Thrust from a car jack's screw, up to 37 kN, has to pass from a needle bearing to a cross pin. The pin has a flat 10 mm from its axis, 19.6 mm wide, with a 14.5 mm hole in it for the screw. The bearing's washer begins 22.5 mm from the same axis; it has a 17 mm bore and a needle track out to 29 mm, which needs support over its full width. Inside, the screw is 14 mm thick up to 14 mm from the axis, then widens to 17 mm by 17 mm from it. Arm walls 30 mm apart swing past on both sides, out to a radius of 22 mm. The part sits in the open on salted roads. 100,000 are needed each year.

This is a round sleeve 12.5 mm long, with a different task at each end. I cold form it from C10C: upset, sunk from both faces, and the web punched out. That wastes little metal, and the forming hardens it. It is zinc plated.

The foot must get all it can from a flat only 19.6 mm wide. So its bore closes in to 14.5 mm, the same as the pin's hole, and the body is 25 mm across. About 246 mm² touches the flat, which gives 37 kN / 246 mm² = 150 MPa.

Above the foot the bore opens by a cone to 17.3 mm, to pass the thicker part of the screw. The top flares to 29 mm and backs the whole needle track. That still leaves 0.5 mm to the arm wall on each side.

The model, in OpenSCAD:

```openscad
// Spacer. Its foot is at z = 0, on the flat of the cross pin (the trunnion), 10 mm from the pin's axis; z runs toward the bearing.

$fn = 96;

TRUNNION_BORE = 14.5;
SPACER_D = 25;
SPACER_L = 12.5;
// its foot closes in to the trunnion's bore, and its top widens to back the whole of the bearing's track
SPACER_BORE = 17.3;
SPACER_FOOT = 3;
SPACER_FLARE = 3;
TRACK_D = 29;
SEAT_CONE = 3;

foot = TRUNNION_BORE / 2;
bore = SPACER_BORE / 2;
r = SPACER_D / 2;
flange = TRACK_D / 2;

rotate_extrude()
    polygon([
        [foot, 0],
        for (a = [-90 : 7.5 : 0]) [r - 0.5 + 0.5 * cos(a), 0.5 + 0.5 * sin(a)],
        [r, SPACER_L - SPACER_FLARE - 1],
        [flange, SPACER_L - 1],
        [flange, SPACER_L],
        [bore, SPACER_L],
        [bore, SPACER_FOOT + SEAT_CONE],
        [foot, SPACER_FOOT]
    ]);
```
